Design the plate that holds a pallet truck's drive and steering together. Datum: the steering axis; x forward, y left, angles from x.

**Below**
- Slewing ring, 165 mm outside, ten M5 on 148 mm. Its inner part, up to 124 mm, turns and must run free.

**Above**
- Traction motor on the axis: pilot 110, four M8 on 145.
- Steering gearhead at radius 135, 60°: pilot 70, four M6 on 85.
- Angle encoder at radius 126, -60°: pilot 20, three M3 on 30.

**Both sides**
- Guide sleeves at y ±165: 32 mm, four M6 on 48.
- Limit switches M12 x 1 at radius 95, ±96°.
- 10 mm stop dowels at radius 92, ±106°.

Gearhead and encoder mesh with a gear on the ring's inner part. The wheel pushes up with 5.7 kN, and the sleeves take it. A bulkhead stands at x = -93. Quantity: 300 a year.

Gear mesh and free sliding both depend on where the seats lie relative to each other. So all seats and holes are milled from below in one set-up, in a laser-cut blank of 19.05 mm S235. Only the chamfers of the upper mouths need a second one.

The slewing ring sits in a recess 165.04 mm wide and 3 mm deep, which centres it. Inside that, a relief of 132 mm goes 1.5 mm deeper, so the turning part can't rub.

The weakest section runs through the motor's bore, where about 90 mm of width is left, 14.55 mm thick at the least. Half the wheel load at 165 mm makes 470 Nm, or 148 MPa there, before the ring's own stiffness helps.

The outline follows the units: 392 mm across the sleeves, still 300 mm in front for gearhead and encoder, and ending at x = -88, 5 mm from the bulkhead.

CAD program (FreeCAD, mm):

```python
"""Drive plate. About the steering axis, underside at z = 0."""

import math
import FreeCAD as App
import Part
from FreeCAD import Vector

T19 = 19.05
CLEAR = {3: 3.4, 6: 6.6}
PLAY = 0.04  # added to the slewing ring's diameter, so that it slips into its recess
TIGHT = 0.03
LEAD = 0.5  # chamfer at the mouths of reamed holes and seats
SIDES = (-1, 1)  # right, left
Z = Vector(0, 0, 1)


def polar(r, angle):
    return r * math.cos(math.radians(angle)), r * math.sin(math.radians(angle))


MODULE = 2
RING_TEETH = 105
PINION_TEETH = 30
SENSOR_TEETH = 21
MESH_ANGLE = 60
SLEW_D = 165
SLEW_OUTER = 148
SLEW_SEAT = SLEW_D + PLAY
SLEW_RECESS = 3
RELIEF = (132, 4.5)
PINION_AT = polar(MODULE * (RING_TEETH + PINION_TEETH) / 2, MESH_ANGLE)
SENSOR_AT = polar(MODULE * (RING_TEETH + SENSOR_TEETH) / 2, -MESH_ANGLE)
OUTER_SCREWS = [polar(SLEW_OUTER / 2, 36 * k) for k in range(10)]
MOTOR_PILOT = 110
MOTOR_SCREWS = [polar(72.5, 45 + 90 * k) for k in range(4)]
GEARHEAD_PILOT, GEARHEAD_SCREWS = 70, [polar(42.5, MESH_ANGLE + 45 + 90 * k) for k in range(4)]  # size 75 gearhead: its taper rollers bear 4 kN and 236 N m, the mesh asks 2.8 kN and 196 N m at most
ENCODER_PILOT, ENCODER_SCREWS = 20, [polar(15, 120 * k - MESH_ANGLE) for k in range(3)]
DOG_R, LIMIT_R = 92, 95  # the steering dog trips a switch 3 degrees past the range, and meets a stop 10 degrees past it
LIMITS = [polar(LIMIT_R, s * 96) for s in SIDES]
DOG_STOPS = [polar(DOG_R, s * 106) for s in SIDES]
POST_Y = 165
SLEEVE_SEAT = 32
SLEEVE_SCREWS = [polar(24, 45 + 90 * k) for k in range(4)]


def outline(*corners):
    """A flat face through corners (x, y, radius)."""
    points, stops = [Vector(x, y, 0) for x, y, r in corners], []
    for k, (p, c) in enumerate(zip(points, corners)):
        u = (points[k - 1] - p).normalize()
        v = (points[(k + 1) % len(points)] - p).normalize()
        r, half = c[2], u.getAngle(v) / 2
        stops.append((p + u * (r / math.tan(half)), p + (u + v).normalize() * (r / math.sin(half) - r), p + v * (r / math.tan(half))))
    edges = []
    for here, there in zip(stops, stops[1:] + stops[:1]):
        edges.append(Part.Arc(*here).toShape())
        edges.append(Part.LineSegment(here[-1], there[0]).toShape())
    return Part.Face(Part.Wire(edges))


def twin(half):
    """The corners of one half, followed by their mirror image about the x axis."""
    return [*half, *[(x, -y, r) for x, y, r in reversed(half)]]


def holes(spots, d, about=(0, 0)):
    """Round bars through the plate's thickness, at spots measured from a centre."""
    return [Part.makeCylinder(d / 2, T19, Vector(about[0] + x, about[1] + y, 0)) for x, y in spots]


def countersink(at, z, inward, d):
    """A lead-in for a hole that runs inward from height z."""
    return Part.makeCone(d / 2 + LEAD, d / 2 - LEAD, 2 * LEAD, Vector(*at, z), inward)


PLATE_SEATS = [((0, 0), MOTOR_PILOT), (PINION_AT, GEARHEAD_PILOT), *[((0, s * POST_Y), SLEEVE_SEAT) for s in SIDES], (SENSOR_AT, ENCODER_PILOT)]


def drive_plate_outline():
    return outline(*twin([(-88, 55, 30), (-36, POST_Y + 31, 22), (46, POST_Y + 31, 22), (122, 150, 30)]))


bores = []
for at, d in PLATE_SEATS:
    bores += holes([at], d)
bores += holes(LIMITS, 12)
bores += holes(DOG_STOPS, 10 - TIGHT)
bores += holes(OUTER_SCREWS, 5)
bores += holes(MOTOR_SCREWS, 8)
bores += holes(GEARHEAD_SCREWS, 6, PINION_AT)
for s in SIDES:
    bores += holes(SLEEVE_SCREWS, CLEAR[6], (0, s * POST_Y))
bores += holes(ENCODER_SCREWS, CLEAR[3], SENSOR_AT)

plate = drive_plate_outline().extrude(Z * T19).cut(bores)
plate = plate.cut(Part.makeCylinder(SLEW_SEAT / 2, SLEW_RECESS))
plate = plate.cut(Part.makeCylinder(RELIEF[0] / 2, RELIEF[1]))  # clear of the inner ring

leads = [countersink((0, 0), 0, Z, SLEW_SEAT)]
leads += [countersink(at, T19, -Z, d) for at, d in PLATE_SEATS]
leads += [countersink(at, 0, Z, 10 - TIGHT) for at in DOG_STOPS]
plate = plate.cut(leads)

result = plate
Part.show(result)
```
